A cleaning robot's hose arm swivels in this block, which also passes 10 bar water from the turning spindle to a fixed G1/8 outlet, forward and 12 mm right of the axis. The hose pulls down 30 N, 601 mm out. Heights count from the deck. M5 screws enter frame members 38 mm ahead of and behind the axis, 49 mm to each side. A 6 mm lid surrounds the block with a 96 × 118 mm opening. The spindle brings a 15 × 32 × 9 mm bearing (4 to 13), a 31.9 mm land with an O-ring at 17.5, a water groove centred at 25.5, a 33.9 mm land with an O-ring at 33, and a 20 × 42 × 12 mm bearing (38 to 50), held down by a ring with four M4 screws on a 54 mm circle. It all drops in from above. Leaks must stay out of the lower bearing and off the electronics below. 200 a year.

The hose makes 18 N m at the swivel, or about 510 N on each bearing. One solid 6061-T6 block, milled in a single set-up for all three seats, keeps them in line.

The bore is stepped: 32 mm below, 34 mm from 21.5 mm up, 42 mm at the top. The lower O-ring thus passes the outlet's hole without touching its edge. Both seal bores are cut 0.04 mm wide and hard anodised to size, so water meets no bare aluminium there. The lower bearing has 0.5 mm beneath it and floats; the upper one locates the spindle.

The floor is closed. A 4 mm tell-tale, starting level with the lower bearing's top and falling 7 degrees to the rear, leads leaks out above the lid.

The 94 × 116 mm foot leaves 1 mm to the lid all round. Four 22 mm pockets from below, 34 mm deep, save about 150 g.

The part in CadQuery (millimetres):

```python
"""Pivot block."""

from math import cos, radians, sin
import cadquery as cq

SIDES = LEFT, RIGHT = -1, 1
PITCH = {3: 0.5, 4: 0.7, 5: 0.8, 6: 1.0}
CLEAR = {3: 3.4, 4: 4.5, 5: 5.5, 6: 6.6}
BEARINGS = {"6000": (10, 15.1, 26, 8), "6002": (15, 20.4, 32, 9), "6004": (20, 27, 42, 12)}  # bore, inner ring, outside, width
LEAD_IN = 0.5
PIVOT_BOLT = (38, 49)
BASE_SIZE, BLOCK_SIZE, BLOCK_CORNER, BLOCK_EDGE = (94, 116, 13), (92, 112, 50), 22, 2
FLOOR_RELIEF = (26, 2)
LOWER_FLOOR_Z = 3.5
SEAL_STEP_Z = 21.5
SEAL_BORE = 34
UPPER_SEAT_Z = 38
COAT_ROOM = 0.04  # the seal bores are cut so much wider, and are hard anodised to size, so that no bare aluminium stands in the water
TELL_TALE_D, TELL_TALE_Z, TELL_TALE_FALL = 4, 13.5, 7
BLOCK_POCKETS, BLOCK_POCKET = (13, 39), (22, 34)  # from below
PORT_Y, PORT_Z, PORT_BORE, PORT_DEPTH, G18 = 12, 25.5, 6, 8, (9.73, 0.907)  # G1/8 outlet
CAP_PCD = 54
CAP_THREAD = 9


def polar(radius, angle):
    return (radius * cos(radians(angle)), radius * sin(radians(angle)))


def bolt_circle(pcd, start):
    return [polar(pcd / 2, start + 90 * k) for k in range(4)]


def corners(x, y):
    return [(i * x, j * y) for j in SIDES for i in SIDES]


def blind(d, depth):
    """A drilled hole from z = 0 down, with the drill's point."""
    return (
        cq.Workplane("XZ")
        .polyline([(0, 0), (d / 2, 0), (d / 2, -depth), (0, -depth - 0.3 * d)])
        .close()
        .revolve(360, (0, 0), (0, 1))
    )


def tapped(d, depth, pitch=None):
    """Blind threads; the core hole runs two pitches further."""
    pitch = pitch or PITCH[d]
    core = blind(round(d - pitch, 1), depth + 2 * pitch)
    return cq.Workplane("XY").circle(d / 2).extrude(-depth).union(core)


SEAL_BORES = (BEARINGS["6002"][2], SEAL_BORE)
CUT_BORES = [bore + COAT_ROOM for bore in SEAL_BORES]


def block_section():
    x, y, c = BLOCK_SIZE[0] / 2, BLOCK_SIZE[1] / 2, BLOCK_CORNER
    half = [(x, c - y), (x, y - c), (x - c, y), (c - x, y)]
    return half + [(-a, -b) for a, b in half]


top, (low_bore, high_bore), upper = BLOCK_SIZE[2], CUT_BORES, BEARINGS["6004"]

base = cq.Workplane("XY").rect(*BASE_SIZE[:2]).extrude(BASE_SIZE[2]).edges("|Z").fillet(4)
block = (
    cq.Workplane("XY")
    .polyline(block_section())
    .close()
    .extrude(top)
    .edges("|Z")
    .fillet(10)
    .faces(">Z")
    .edges()
    .chamfer(BLOCK_EDGE)
)
pivot = base.union(block)

relief_d, relief_z = FLOOR_RELIEF
bores = (
    cq.Workplane("XZ")
    .polyline(
        [
            (0, relief_z),
            (relief_d / 2, relief_z),
            (relief_d / 2, LOWER_FLOOR_Z),
            (low_bore / 2, LOWER_FLOOR_Z),  # the lower bearing floats
            (low_bore / 2, SEAL_STEP_Z - LEAD_IN),
            (low_bore / 2 + LEAD_IN, SEAL_STEP_Z),
            (high_bore / 2, SEAL_STEP_Z),
            (high_bore / 2, UPPER_SEAT_Z - 1),
            (high_bore / 2 + 1, UPPER_SEAT_Z),
            (upper[2] / 2, UPPER_SEAT_Z),
            (upper[2] / 2, top - 1),
            (upper[2] / 2 + 1, top),
            (0, top),
        ]
    )
    .close()
    .revolve(360, (0, 0), (0, 1))
)
pivot = pivot.cut(bores)

fall = radians(TELL_TALE_FALL)
tell_tale = cq.Plane(
    origin=(SEAL_BORES[0] / 2, 0, TELL_TALE_Z), xDir=(0, 1, 0), normal=(cos(fall), 0, -sin(fall))
)
pivot = pivot.cut(
    cq.Workplane(tell_tale)
    .workplane(offset=-2)
    .circle(TELL_TALE_D / 2)
    .extrude(BASE_SIZE[0] / 2 + 2)
)

pocket = blind(*BLOCK_POCKET).rotate((0, 0, 0), (1, 0, 0), 180)
for x, y in corners(*BLOCK_POCKETS):
    pivot = pivot.cut(pocket.translate((x, y, 0)))

pivot = pivot.cut(
    cq.Workplane("XY").pushPoints(corners(*PIVOT_BOLT)).circle(CLEAR[5] / 2).extrude(top)
)

cap_hole = tapped(4, CAP_THREAD)
for x, y in bolt_circle(CAP_PCD, 45):
    pivot = pivot.cut(cap_hole.translate((x, y, top)))

port = (
    tapped(G18[0], PORT_DEPTH, G18[1])
    .union(cq.Workplane("XY").circle(PORT_BORE / 2).extrude(4 - BLOCK_SIZE[0] / 2))
    .rotate((0, 0, 0), (0, 1, 0), -90)
    .translate((-BLOCK_SIZE[0] / 2, PORT_Y, PORT_Z))
)
pivot = pivot.cut(port)

result = pivot
```
